Wanted: a running surface for the shaft seal on a field robot's wheel axle, which also passes the clamping force from hub to bearing. 160 a year, four per robot.

Datum: the outer face of the outboard bearing's inner ring (25 mm bore, 32 mm outside).

- Axle: 25.01 mm, with an O-ring in a groove 5 to 7 mm out, standing slightly proud.
- Seal: 30 × 47 × 7 mm, from 4 to 11 mm out, with its lip on a 30 mm diameter.
- Bearing housing: ends 12 mm out.
- Aluminium hub: its flat face, with a 24 mm bore and an 8 mm wide keyway that reaches 15.3 mm from the centre, must sit 16 mm out.

The axle's end bolt clamps the stack with 20 kN. The wheel adds 80 N m of bending. It turns at up to 100 rpm in mud, grit and liquid fertiliser, and must come off by hand when the seal is changed.

Grit under a seal lip cuts grooves in soft steel, and fertiliser rusts plain steel. So the sleeve is stainless 420, turned, hardened to 50 HRC, then ground outside, inside and on both faces.

Its bore of 25.04 mm slides over the axle by hand. A wide chamfer in the bore leads it over the O-ring, and a 2 mm taper outside leads it into the seal lip. The 30 mm running surface spans 2 to 12 mm, so it covers the whole seal.

At the hub end the bare body would bear on 194 mm² beside the keyway, and 20 kN would press on the aluminium with 103 MPa before any bending. A flange of 46 mm raises the area to 1,145 mm² and cuts the mean pressure to 17 MPa. The flange is 3 mm thick, starts 1 mm clear of the housing, and runs into the body with a 1 mm radius to ease the stress there.

CAD program (FreeCAD, mm):

```python
"""Seal sleeve."""

import FreeCAD as App
import Part
from FreeCAD import Vector

BEARING_BORE = 25
JOURNAL_D = BEARING_BORE + 0.01
SLEEVE_L, THRUST_D, THRUST_T, THRUST_R = 16, 46, 3, 1  # the sleeve's flange is the hub's abutment
SEAL_D = 30  # diameter of the running surface


def half_section(*points):
    """The section of a turned piece, from diameters and heights."""
    corners = [Vector(d / 2, 0, z) for d, z in points]
    return Part.Face(Part.makePolygon(corners + corners[:1]))


SLEEVE_BORE = JOURNAL_D + 0.03

back = SLEEVE_L - THRUST_T
section = half_section((SLEEVE_BORE + 0.8, 0), (SEAL_D - 1.4, 0), (SEAL_D, 2), (SEAL_D, back), (THRUST_D, back), (THRUST_D, SLEEVE_L), (SLEEVE_BORE, SLEEVE_L), (SLEEVE_BORE, 1.2))
sleeve = section.revolve(Vector(0, 0, 0), Vector(0, 0, 1), 360)
sleeve = sleeve.makeFillet(THRUST_R, [edge for edge in sleeve.Edges if isinstance(edge.Curve, Part.Circle) and abs(edge.Curve.Center.z - back) < 1e-4 and edge.Curve.Radius < THRUST_D / 2 - 1])

result = sleeve
Part.show(result)
```
